Door for the electrics of a robot's control cabinet, 150 a year, indoors in cardboard dust.

- Opening: x = 204 to 714, z = 166 to 1017 mm. Its upper corner on the lock side is cut at 45°, from (714, 804) to (501, 1017).
- The door lies flush with the wall's outer face and must swing freely.
- Two hinges at x = 205.5, z = 273 and 845. Each is held to the door by two M4 screws, 16 mm in from the hinge line and 14 mm above and below its middle.
- Two quarter-turn locks at x = 666, z = 254 and 658: M22 barrels with flats 20 mm apart, which must not turn.
- On the lock side it closes on foam whose face lies 14.5 mm behind the wall's outer face. It should sink in by 0.5 mm.
- It closes off 230 V switchgear and must be earthed: the earth lead ends on an M6 stud on the door's inner face, at x = 252, z = 640.
- It must stay flat and offer no sharp edge to the hand.

A flat sheet this large would bow between its locks. The door is a shallow tray instead: 1.5 mm DC01 with a flange bent inward along each of its five edges.

The flanges reach 15 mm deep. That stiffens the door, puts the cut edges inside, and presses the lock-side edge 0.5 mm into the foam. The outline is 504 x 845 mm and follows the cut corner, with a 3 mm gap all round.

Neighbouring flanges stop short of each other at the corners, so they bend without relief cuts or welding. The lock holes are 22.5 mm with flats 20.3 apart, which keep the barrels from turning. Clinch nuts in four 5.4 mm holes take the hinge screws, because 1.5 mm is too thin for a thread. The sheet is laser-cut and brushed before bending.

Without an earth lead, a loose mains wire could make the door live. An M6 x 12 weld stud for the lead is welded to the inner face at x = 252, z = 640, and its seat is kept free of paint. Like the clinch nuts, the stud is a bought part and not drawn here.

The part in CadQuery (millimetres):

```python
"""Door."""

import math
import cadquery as cq

SHEET = 1.5
BEND_R = 1.5
CAB_HALF = 200
DOOR_X0, DOOR_X1, DOOR_Z0, DOOR_Z1, DOOR_SLOPE = 207, 711, 169, 1014, 211
DOOR_GAP = 3
DOOR_DEPTH = 15
HINGE_X, HINGE_Z = DOOR_X0 - DOOR_GAP / 2, (273, 845)
HINGE_BOLT = (16, 14)
LOCK_X, LOCK_Z = 666, (254, 658)
LOCK_FLATS = 20  # keep the barrel from turning in the door
PANEL_HOLE = 22.5
CLINCH_HOLE = 5.4


def door_side():
    """Workplane on the outer face of the door, with local coordinates (x, z)."""
    return cq.Workplane("XZ", origin=(0, -CAB_HALF, 0))


def flange(start, end, height):
    """Bends a flange up along the edge of the flat, right of the line from start to end."""
    a, b = (cq.Vector(x, -CAB_HALF, z) for x, z in (start, end))
    along, bend = (b - a).normalized(), BEND_R + SHEET
    across = cq.Plane(origin=a + along * 0.5, xDir=cq.Vector(0, 1, 0).cross(along), normal=along)
    return (
        cq.Workplane(across)
        .moveTo(-1, 0)
        .lineTo(0, 0)
        .tangentArcPoint((bend, bend), relative=False)
        .lineTo(bend, height)
        .lineTo(BEND_R, height)
        .lineTo(BEND_R, bend)
        .tangentArcPoint((0, SHEET), relative=False)
        .lineTo(-1, SHEET)
        .close()
        .extrude((b - a).Length - 1)
    )


HINGES = [(HINGE_X, z) for z in HINGE_Z]
LOCKS = [(LOCK_X, z) for z in LOCK_Z]


def door_outline(grow):
    x0, x1, z0, z1 = DOOR_X0 - grow, DOOR_X1 + grow, DOOR_Z0 - grow, DOOR_Z1 + grow
    slope = DOOR_SLOPE + grow * (2 - math.sqrt(2))
    return [(x0, z0), (x1, z0), (x1, z1 - slope), (x1 - slope, z1), (x0, z1)]


flat = door_outline(-BEND_R - SHEET)
door = door_side().polyline(flat).close().extrude(-SHEET)
for start, end in zip(flat, flat[1:] + flat[:1]):
    door = door.union(flange(start, end, DOOR_DEPTH))

lock_holes = (
    door_side()
    .pushPoints(LOCKS)
    .circle(PANEL_HOLE / 2)
    .extrude(-SHEET)
    .intersect(door_side().pushPoints(LOCKS).rect(PANEL_HOLE, LOCK_FLATS + 0.3).extrude(-SHEET))
)
leaf_bolts = [(x + HINGE_BOLT[0], z + up * HINGE_BOLT[1]) for x, z in HINGES for up in (-1, 1)]
bolt_holes = door_side().pushPoints(leaf_bolts).circle(CLINCH_HOLE / 2).extrude(-SHEET)

result = door.cut(lock_holes).cut(bolt_holes)
```
